Inside a laser cutter's ram, a 1.9 kg collimator stands on four posts above a rotating beam tube, and this part joins them. All positions are from the beam's axis. The posts are 16 mm thick with M6 threads in their ends, on a 150 mm circle at 45°. The collimator has an 80 mm square flange, 12 mm thick, with 5.5 mm holes at ±32 × ±32 mm, and a 41.8 mm spigot 2 mm long that centres it from above. From below, a 32 × 42 × 7 mm shaft seal must sit round the tube to keep dust out of the light. Leads run past outside a 140 mm square, and one 6 mm hose stands at its corner, 98 mm from the axis. The ram accelerates at up to 2 g. One per machine, 20 a year.

Even at 2 g on top of its weight, the collimator loads the plate with less than 60 N, so the seal sets the thickness. One 42 mm bore takes the 7 mm seal from below and the 2 mm spigot from above. In 10 mm plate, 1 mm stays free between them, and seal and collimator share a centre without a second bore.

The plate is 130 mm square with 10 mm corner radii. That gives the posts their full seat and stays 5 mm clear of the leads on each side and 7 mm clear of the hose at the corner. Four 6.6 mm holes take the post screws. Four M5 threads through the full thickness take the collimator, so it can be lifted off from above while the plate stays on its posts.

It is laser-cut from 6061-T6, then bored, drilled, tapped and anodised.

The model, in build123d:

```python
"""Collimator plate."""

import functools
import math
from build123d import *

def grid(*axes):
    """All points with one coordinate from each list; a number counts as a list of one."""
    points = [()]
    for axis in axes:
        points = [(*p, v) for p in points for v in (axis if isinstance(axis, (list, tuple)) else [axis])]
    return points


def both(size):
    return (-size, size)


def circle(d, count, start=0, *height):
    """Points on a bolt circle."""
    angles = [math.radians(start + 360 * k / count) for k in range(count)]
    return [(d / 2 * math.cos(a), d / 2 * math.sin(a), *height) for a in angles]


CLEAR = {3: 3.4, 4: 4.5, 5: 5.5, 6: 6.6, 8: 9, 10: 11, 12: 13.5, 20: 22}  # ISO 273 medium
BEAM_SEAL = (32, 42, 7)
POSTS = circle(150, 4, 45)
COLLIMATOR_PLATE = (130, 10)
COLLIMATOR_HOLES = grid(both(32), both(32))
ALUMINIUM = "aluminium 6061-T6"
ANODISED = "aluminium"
PIECES = {}


def piece(name, material=None, finish=None, **facts):
    """Enters a piece in the bill of materials, and builds it once."""
    def enter(build):
        made = {} if "bought" in facts else {"folder": name.lower().replace(" ", "_")}
        PIECES[name] = {**made, **{k: v for k, v in (("material", material), ("finish", finish)) if v}, **facts}

        @functools.cache
        @functools.wraps(build)
        def make():
            part = build()
            part.label = name
            return part
        return make
    return enter


def holes(points, d):
    with Locations(*points):
        Circle(d / 2, mode=Mode.SUBTRACT)


@piece("Collimator plate", ALUMINIUM, ANODISED)
def make_collimator_plate():
    with BuildPart() as part:
        with BuildSketch():
            RectangleRounded(COLLIMATOR_PLATE[0], COLLIMATOR_PLATE[0], 10)
            holes([(0, 0)], BEAM_SEAL[1])
            holes(POSTS, CLEAR[6])
            holes(COLLIMATOR_HOLES, 5)
        extrude(amount=COLLIMATOR_PLATE[1])
    return part.part


result = make_collimator_plate()
```
